A floor-standing machine rests on two box-section legs, 120 mm wide and 100 mm high, and each leg needs a foot at both ends to stand on and to be anchored by one M16 floor bolt. At the front the foot lies across the leg, flush with its outer side; at the rear it points along the leg and runs out beyond its end. The bolt must stand at least 45 mm clear of the leg's face so that a socket fits over it. Each foot carries up to 2 kN on a concrete floor indoors, and 160 are needed a year.

One plate can serve both positions if it is long enough to lie under the leg and still carry the bolt beside it. I cut it by laser from 8 mm S235, which welds to the leg without preparation, at 210 x 100 mm.

Across the front, 120 mm lies under the leg and 90 mm sticks out. The 18 mm hole is 40 mm from the free end, so its centre is 50 mm from the leg's face. At the rear the plate can be pushed under the leg by half its length, and the bolt then stands 65 mm clear.

The load is no problem: 2000 N over 210 x 100 mm is 0.1 MPa on the concrete. The 18 mm hole leaves 1 mm each way for a floor hole drilled slightly off. The corners have a 4 mm radius.

CAD program (CadQuery, mm):

```python
"""Foot."""

import cadquery as cq

FOOT_T, FOOT_L, FOOT_W, ANCHOR_HOLE = 8, 210, 100, 18  # M16 floor anchors

result = (
    cq.Workplane("XY")
    .box(FOOT_L, FOOT_W, FOOT_T, centered=(True, True, False))
    .edges("|Z")
    .fillet(4)
    .faces(">Z")
    .workplane(origin=(0, 0, FOOT_T))
    .center(FOOT_L / 2 - 40, 0)
    .hole(ANCHOR_HOLE)
)
```
